This part carries a TV on two upright rails, 24 mm wide and set 200 to 400 mm apart, and tilts it 12° down and 3° up. From its centre, a level pair of M5 hinge bolts lies 26 mm below and a clamping pair 26 mm above. They come out of a bracket 50 mm wide, with 1.2 mm washers and 0.4 mm of play on each side. The rails hook over an upright edge up to 2.5 mm thick, 27.7 mm ahead of the bolts, and rest on a ledge 44.5 mm above centre; a screw in each presses up on a ledge 44.5 mm below. Each rail brings 98 N, 34 mm ahead of that edge. An arm 30 mm high and 20 mm wide swings square behind the centre, about an upright axis 9.5 mm behind the bolts, and the rails must not slide off. Indoor use; 100,000 a year.

Ledges and edges of constant section suit a hat profile pressed from 2.5 mm mild steel in a progressive die. The two tracks are 89 mm over their outsides, and lips rise 9 mm beyond them to take the hooks. The ends are turned forward, with inner faces 221.5 mm from centre. A rail at 200 mm therefore has 9.5 mm to spare, and can't slide off.

The tilt cheeks are bent back out of a central window. Each takes 29.6 mm of flat sheet, and 2.9 mm remains between the two blanks, so they can hardly be longer. Their lower holes are the hinge. The upper slots, 5.5 mm wide on a 52 mm radius, guide the clamp bolts and end the tilt. From 19 mm below centre to 16 mm above it the cheeks are cut back to 8 mm deep, which lets the arm swing square.

Two ports of 90 x 31 mm take out about 54 g each.

The part in CadQuery (millimetres):

```python
"""Cross plate: x across and z up from its centre, y toward the wall from the web's front face."""

import math

import cadquery as cq

SHEET, SHEET_R, SHEET_GAP = 2.5, 2, 4
SHEET_OUT = SHEET + SHEET_R
FRICTION_WASHER = (5.3, 15, 1.2)
CLAMP_PLAY = 0.4  # beside each cheek: the coat takes 0.16, and the bolt draws the rest shut
YOKE_W = 50
BOLT_Z = 26
TILT_UP, TILT_DOWN = 3, 12
PLATE_L, PLATE_H, PLATE_D, TRACK_H = 438, 107, 17.5, 89
END_GAP, END_ROOT, END_WING, END_DIP, END_DIP_L = 2.5, 80, 9.5, 3, 30
SLOT_XS, SLOT_Z, SLOT_L, SLOT_W = (125, 190), 27, 38, 9
PORT_X, PORT_L, PORT_H, PORT_R = 151, 90, 31, 7
WINDOW_H, CHEEK_LOW = 74, 19
CHEEK_WAIST, LOBE_Z = 8, 19
CHEEK_L = 29.5
PLATE_BOLT_Y, TILT_HOLE = 12.7, 5.5
PLATE_FACE = PLATE_D - SHEET  # from the lips to the web
CHEEK_X = YOKE_W / 2 + FRICTION_WASHER[2] + CLAMP_PLAY
CHEEK_ROOT, END_X = CHEEK_X + SHEET_OUT, PLATE_L / 2 + END_GAP


def outline(corners):
    """A polygon from (x, y) and rounded (x, y, radius) corners."""
    shape = cq.Sketch().polygon([c[:2] for c in [*corners, corners[0]]])
    for x, y, radius in (c for c in corners if len(c) == 3):
        shape = shape.vertices(cq.NearestToPointSelector((x, y, 0))).fillet(radius).reset()
    return shape


def polar(radius, angle):
    """The point at this radius and angle in degrees."""
    return radius * math.cos(math.radians(angle)), radius * math.sin(math.radians(angle))


CHEEK_Z, WINDOW_X, WINDOW_R = WINDOW_H / 2 - SHEET_GAP, CHEEK_ROOT + 1.5, 1.4
PLATE_CHEEK = [(CHEEK_L, CHEEK_Z, 8), (CHEEK_L, LOBE_Z - 3, 7.5), (CHEEK_WAIST, LOBE_Z, 2), (CHEEK_WAIST, -LOBE_Z, 2), (CHEEK_LOW, -LOBE_Z, 5), (CHEEK_LOW, -CHEEK_Z, 5)]
END_TOP = [(END_WING - PLATE_FACE, END_ROOT / 2, 1), (END_WING - PLATE_FACE - 2, PLATE_H / 2, 2), (-PLATE_FACE, PLATE_H / 2, 1), (-PLATE_FACE, END_DIP_L / 2, 10)]
PLATE_END = [*END_TOP, (END_DIP - PLATE_FACE, 0, 10), *[(y, -z, r) for y, z, r in reversed(END_TOP)]]

# Hat section: the web, two tracks and their lips
hat_top = [
    (SHEET, TRACK_H / 2, SHEET_OUT),
    (SHEET - PLATE_FACE, TRACK_H / 2, SHEET_R),
    (SHEET - PLATE_FACE, PLATE_H / 2),
    (-PLATE_FACE, PLATE_H / 2),
    (-PLATE_FACE, TRACK_H / 2 - SHEET, SHEET_OUT),
    (0, TRACK_H / 2 - SHEET, SHEET_R),
]
hat = [*hat_top, *[(y, -z, *r) for y, z, *r in reversed(hat_top)]]
plate = cq.Workplane("YZ").placeSketch(outline(hat)).extrude(PLATE_L / 2)

slots = (
    cq.Workplane("XZ")
    .pushPoints([(x, z) for x in SLOT_XS for z in (-SLOT_Z, SLOT_Z)])
    .slot2D(SLOT_L, SLOT_W)
    .extrude(-SHEET)
)
port = (
    cq.Workplane("XZ", origin=(PORT_X, 0, 0))
    .rect(PORT_L, PORT_H)
    .extrude(-SHEET)
    .edges("|Y")
    .fillet(PORT_R)
)
window = (
    cq.Workplane("XZ")
    .rect(2 * WINDOW_X, WINDOW_H)
    .extrude(-SHEET)
    .edges("|Y")
    .fillet(WINDOW_R)
)
plate = plate.cut(slots).cut(port).cut(window)

# Tilt cheek, bent back from the window
cheek_fold = [
    (WINDOW_X, 0),
    (CHEEK_X, 0, SHEET_OUT),
    (CHEEK_X, CHEEK_L),
    (CHEEK_X + SHEET, CHEEK_L),
    (CHEEK_X + SHEET, SHEET, SHEET_R),
    (WINDOW_X, SHEET),
]
cheek_side = (
    cq.Workplane("YZ")
    .placeSketch(outline([(0, CHEEK_Z), *PLATE_CHEEK, (0, -CHEEK_Z)]))
    .extrude(PLATE_L)
)
slot_in, slot_out = 2 * BOLT_Z - TILT_HOLE / 2, 2 * BOLT_Z + TILT_HOLE / 2
slot_start, slot_end = 90 - TILT_DOWN, 90 + TILT_UP
slot_mid = (slot_start + slot_end) / 2
tilt_holes = (
    cq.Workplane("YZ", origin=(0, PLATE_BOLT_Y, -BOLT_Z))
    .circle(TILT_HOLE / 2)
    .moveTo(*polar(slot_in, slot_start))
    .threePointArc(polar(slot_in, slot_mid), polar(slot_in, slot_end))
    .tangentArcPoint(polar(slot_out, slot_end), relative=False)
    .threePointArc(polar(slot_out, slot_mid), polar(slot_out, slot_start))
    .tangentArcPoint(polar(slot_in, slot_start), relative=False)
    .close()
    .extrude(PLATE_L)
)
cheek = (
    cq.Workplane("XY")
    .placeSketch(outline(cheek_fold))
    .extrude(CHEEK_Z, both=True)
    .intersect(cheek_side)
    .cut(tilt_holes)
)

# Turned end, which keeps the rail on
end_fold = [
    (PLATE_L / 2, 0),
    (END_X, 0, SHEET_R),
    (END_X, -PLATE_FACE),
    (END_X + SHEET, -PLATE_FACE),
    (END_X + SHEET, SHEET, SHEET_OUT),
    (PLATE_L / 2, SHEET),
]
end_side = (
    cq.Workplane("YZ")
    .placeSketch(outline([(SHEET, END_ROOT / 2), *PLATE_END, (SHEET, -END_ROOT / 2)]))
    .extrude(PLATE_L)
)
end = (
    cq.Workplane("XY")
    .placeSketch(outline(end_fold))
    .extrude(PLATE_H / 2, both=True)
    .intersect(end_side)
)

result = plate.union(cheek).union(end).mirror("YZ", union=True)
```
